- Front wall of a refrigerated counter. Two doors seal against it by magnetic gaskets.
- Datum: x from the left end, z from the floor. All in mm.
- End panels: inner faces at x 1.2 and 1,522.8. Base sheet: underside at z 181, with end flanges up to z 206. Worktop: underside at z 912.8.
- Cabinet rooms: x 54–458 and 522–1,126, z 233–811.
- Condenser: x 1,226–1,446, up to z 447.
- M5 hinge screws: x 20 and 1,160, z 210 and 265.
- Controls with M12 necks: x 1,305, 1,350, 1,395 at z 720; x 1,350 at z 660. Another switch's wires pass at x 1,255, z 694.
- Control box screws, 4.2 mm: x 1,218 and 1,442, z 700. Earth stud M4: x 1,250, z 745. Side panel screws, 4.2: 15 back, z 250 and 750.
- Load: 900 N on the worktop above.
- Longest possible fold: 1,250 mm.
- 1,500 a year.

The gaskets decide the material: a magnet hardly holds on 304, so this is 430 stainless, 1.2 mm thick. One flat sheet gives the gaskets a face without seams.

The sheet is longer than the brake, so I fold only its two ends, each a 25 mm flange for welding to the end panels and, at the right, for the side panel's screws. These folds are 706 mm long. They start at z 207, just above the base's own flanges, while the flat face runs on down to the base.

The strip over the wider doorway acts as a beam, 101.8 mm high. With 900 N at the middle of 604 mm the moment is 135,900 Nmm. Divided by 1.2 × 101.8² / 6 = 2,073 mm³, that is 66 MPa.

The laser cuts both doorways, the condenser's air opening, a 40 mm window for the switch wires and all holes in one setting.

The model, in CadQuery:

```python
"""Face frame."""

import cadquery as cq

WIDTH = 1524
WORK = 914
T = 1.2
LAP = 25
BASE, FACE = 181, 57  # underside and front of the shell
FLOOR = BASE + T
LEFT, RIGHT, SILL, HEAD = 54, 1126, 233, 811  # inside of the cabinet
MULLION_X = 490
MULLION_W = 64
HINGE = 12
PLATE_PITCH = 55
FIRST_COLUMN = 1255
CUP_Z = 694
SWITCH_BOX = 50
COIL_L, COIL_H = 220, 265
CONDENSER_X = 1226
BOX_X, BOX_Z, BOX_L, BOX_H = 1230, 630, 200, 140

HINGES = (8 + HINGE, 1172 - HINGE)
LOW_ZS = (210, 210 + PLATE_PITCH)
HINGE_SCREWS = [(x, z) for x in HINGES for z in LOW_ZS]
SIDE_SCREWS = [(FACE + 15, z) for z in (250, 750)]
BOX_SCREWS = [(BOX_X + x, BOX_Z + BOX_H / 2) for x in (-12, BOX_L + 12)]
EARTH = (1250, 745)
CONTROLS = [(1305, 720), (1350, 720), (1395, 720), (1350, 660)]
PILOT, CLEAR = 3.2, 4.5  # holes for a 4.2 tapping screw

# sheet folded back at both sides, with an inside radius of T
low = BASE + LAP + 1
frame = (
    cq.Workplane("XY", origin=(0, 0, low))
    .moveTo(T, FACE + LAP)
    .lineTo(T, FACE + 2 * T)
    .tangentArcPoint((2 * T, -2 * T))
    .lineTo(WIDTH - 3 * T, FACE)
    .tangentArcPoint((2 * T, 2 * T))
    .lineTo(WIDTH - T, FACE + LAP)
    .lineTo(WIDTH - 2 * T, FACE + LAP)
    .lineTo(WIDTH - 2 * T, FACE + 2 * T)
    .tangentArcPoint((-T, -T))
    .lineTo(3 * T, FACE + T)
    .tangentArcPoint((-T, T))
    .lineTo(2 * T, FACE + LAP)
    .close()
    .extrude(WORK - T - low)
)

# the front sheet runs down to the underside between the bends
front = cq.Workplane("XZ", origin=(0, FACE, 0))
frame = frame.union(
    front.moveTo(3 * T, BASE).rect(WIDTH - 6 * T, WORK - T - BASE, centered=False).extrude(-T)
)

# door openings, condenser air inlet and switch window
window = SWITCH_BOX / 2 - 5
for x0, x1, z0, z1 in (
    (LEFT, MULLION_X - MULLION_W / 2, SILL, HEAD),
    (MULLION_X + MULLION_W / 2, RIGHT, SILL, HEAD),
    (CONDENSER_X, CONDENSER_X + COIL_L, FLOOR + 20, FLOOR + COIL_H),
    (FIRST_COLUMN - window, FIRST_COLUMN + window, CUP_Z - window, CUP_Z + window),
):
    frame = frame.cut(front.moveTo(x0, z0).rect(x1 - x0, z1 - z0, centered=False).extrude(-T))

# holes in the front
for places, d in ((HINGE_SCREWS, 5.5), (BOX_SCREWS, CLEAR), (CONTROLS, 12.2), ([EARTH], 4)):
    frame = frame.cut(front.pushPoints(places).circle(d / 2).extrude(-T))

# screw holes in the right-hand flange
frame = frame.cut(
    cq.Workplane("YZ", origin=(WIDTH, 0, 0)).pushPoints(SIDE_SCREWS).circle(PILOT / 2).extrude(-8)
)

result = frame
```
